Two of these plates, 16.6 mm apart, form the column of a tabletop excavator arm. Measure from the rear corner of the foot, on the base's top face.

- The boom's 2 mm shaft passes 8.5 ahead and 95 up.
- The lift cylinder's 2 mm shaft passes 15.5 ahead and 39.5 up.
- The base is 3 mm thick. It has two slots for each plate, 7.2 × 2.5 mm, centred 6 and 17.5 ahead. A 2.3 × 6 screw comes up through each from below.
- The boom's bars swing outside the column, 22.2 apart.

The cylinder pushes with up to 7.2 N, shared by both plates, and the boom's shaft pushes back. Expect sideways knocks from children. The yearly need is 40,000.

The boom's bars leave 2.8 mm for each plate, so 2.5 mm plywood fits, and it also fills the base's slots. It is laser-cut, since everything here is outline and holes.

Half the cylinder's force over the 55.5 mm between the shafts gives 3.6 × 55.5 = 200 N mm at the lower one. The plate tapers from 23.5 at the foot to 14 at the top and is still 19.8 wide there, so the stress is about 1.4 MPa. Both shafts run in 2.2 mm holes.

Two tabs, 7 wide, enter the base. They end 0.2 short of its underside, so the screws pull the shoulders down tight. Before, between and behind the slots, 9.1 mm of foot bears on the base. Each tab has a 1.6 mm slit running 3.5 mm above the shoulder, and the 2.3 mm screw cuts 0.35 into each wall.

The model, in build123d:

```python
"""Upright."""

from build123d import *

PLY = 2.5
TAB_R = 0.6
TAB_SHORT = 0.2  # a screwed tab ends below the face, so that the screw draws the shoulder tight
SLIT_W, SLIT_DEPTH = 1.6, 6.5  # the screw cuts its thread into the slit's two walls
PIVOT_D = 2.2
BASE_T = 3
UPRIGHT_FOOT, UPRIGHT_TOP, UPRIGHT_LEAN, UPRIGHT_R = 23.5, 14, 1.5, 6
FOOT_SCREW_PITCH = 11.5
FOOT_TAB = 7
BOOM_PIVOT = (UPRIGHT_LEAN + UPRIGHT_TOP / 2, 95)  # from the foot's rear corner
LIFT_PIVOT = (15.5, 39.5)

top = BOOM_PIVOT[1] + UPRIGHT_TOP / 2
with BuildPart() as upright:
    with BuildSketch() as outline:
        Polygon((0, 0), (UPRIGHT_FOOT, 0), (UPRIGHT_LEAN + UPRIGHT_TOP, top), (UPRIGHT_LEAN, top), align=None)
        fillet(outline.vertices().group_by(Axis.Y)[-1], UPRIGHT_R)
        with Locations((UPRIGHT_FOOT / 2, 0)), GridLocations(FOOT_SCREW_PITCH, 0, 2, 1):
            RectangleRounded(FOOT_TAB, 2 * (BASE_T - TAB_SHORT), TAB_R)
        with Locations((UPRIGHT_FOOT / 2, SLIT_DEPTH / 2 - BASE_T)), GridLocations(FOOT_SCREW_PITCH, 0, 2, 1):
            Rectangle(SLIT_W, SLIT_DEPTH, mode=Mode.SUBTRACT)
        with Locations(LIFT_PIVOT, BOOM_PIVOT):
            Circle(PIVOT_D / 2, mode=Mode.SUBTRACT)
    extrude(amount=PLY)

result = upright.part
```
